- Holds a camera lens upright on top of an optical box, over a 14 mm light opening.
- The lens ends in a plain nose, 23.98 mm across and 16 mm long. Its shoulder must sit 44 mm above the box.
- Lens and camera weigh 0.33 kg and stand 168 mm above that shoulder. Allow a 5 N sideways pull from the camera's lead.
- The camera must be turned square to the picture before it is locked.
- From the lens axis, a neighbouring lens tube stands 31 mm to the left and a plate 50 mm behind. The right side is open for a key.
- 12 a year, in a temperature-controlled room.

A plain round bore lets the camera turn freely until its picture is square. The bore is 24 mm and runs right through, so it guides the nose and passes the light in one operation. Two M4 screws in the right side then lock the lens. They sit 8 mm apart in height, both against the 16 mm nose, so they press it along a line and resist the lead's 5 N × 168 mm = 0.84 N m better than one screw would.

The block is 44 mm high, which puts the shoulder at its place directly. At 36 mm wide it has 6 mm walls for those threads and stays 13 mm clear of the next tube. The 54 mm depth makes room for two M4 screws from above, before and behind the bore, with their heads sunk 17 mm.

Aluminium 6061 is milled from one piece and anodised black to limit stray light.

The part in CadQuery (millimetres):

```python
"""Side block."""

import cadquery as cq

CLEARANCE = 4.5
COUNTERBORE = 8.5

SIDE_BLOCK = (36, 54, 44)
SIDE_SPIGOT = 24
SIDE_BLOCK_SCREWS = [(0, -20), (0, 20)]
SINK = 17
SIDE_GRIP = [(0, 31), (0, 39)]  # their tips lock the lens, once its camera is turned square
SIDE_GRIP_THREAD = 4

holder = (
    cq.Workplane("XY")
    .box(*SIDE_BLOCK, centered=(True, True, False))
    .edges("|Z")
    .fillet(2)
    .faces(">Z")
    .workplane(origin=(0, 0, 0))
    .hole(SIDE_SPIGOT)
    .pushPoints(SIDE_BLOCK_SCREWS)
    .cboreHole(CLEARANCE, COUNTERBORE, SINK)
)

grip_holes = (
    cq.Workplane("YZ")
    .pushPoints(SIDE_GRIP)
    .circle(SIDE_GRIP_THREAD / 2)
    .extrude(SIDE_BLOCK[0] / 2)
)

result = holder.cut(grip_holes)
```
